Dust must be kept out of an electronics bay whose air enters through 32 slots in a flat steel side, each 4 mm wide. Measured from the lower end of the first slot's centreline, that slot runs straight up to (0, 69) and the last one curves from (281.5, 0) through (287, 39) to (290, 78.5), with the others evenly between; a base plate's top lies 16.5 mm below the first slot's end, and a power supply's case stands 6 mm behind the sheet. The part sits against the inside of the sheet, in room air at 15 to 30 °C, and 300 are needed a year.

All 32 slots can share one pad, so I cut a single flat piece from 3 mm open foam sheet. It needs only a simple knife, and adhesive tape holds it round the edge.

The outline joins the ends of the first and last slots with straight lines and goes 8 mm beyond them, with rounded corners. That leaves 6 mm of foam past the slots' ends for the tape. The last slot bulges 1.3 mm beyond its chord, so there the margin falls to 4.7 mm, which still seals.

Three millimetres of thickness leave another 3 mm of air between the foam and the power supply, so the case does not press on the pad or block it. The lower edge stays 8.5 mm above the base plate.

The model, in CadQuery:

```python
"""Lower filter. The brief's datum, the lower end of the first slot's centreline, is at X 26, Z 54 here, with Z up; the sheet's inner face is at Y -253.5."""

import cadquery as cq

SHEET = 1.5
HALF = 255
FILTER_T = 3
VENTS = {"upper": (22, [(26, 432.5), (26, 397), (26, 362)], [(227, 502.5), (246, 468.5), (262.5, 433.5)]),  # count, first and last slot
         "lower": (32, [(26, 123), (26, 88.5), (26, 54)], [(316, 132.5), (313, 93), (307.5, 54)])}


def side(y):
    """The workplane for a side view at y; it extrudes toward -y."""
    return cq.Workplane("XZ", origin=(0, y, 0))


name = "lower"

_, first, last = VENTS[name]
result = (
    side(SHEET - HALF + FILTER_T)
    .polyline([first[2], last[2], last[0], first[0]])
    .close()
    .offset2D(8)
    .extrude(FILTER_T)
)
```
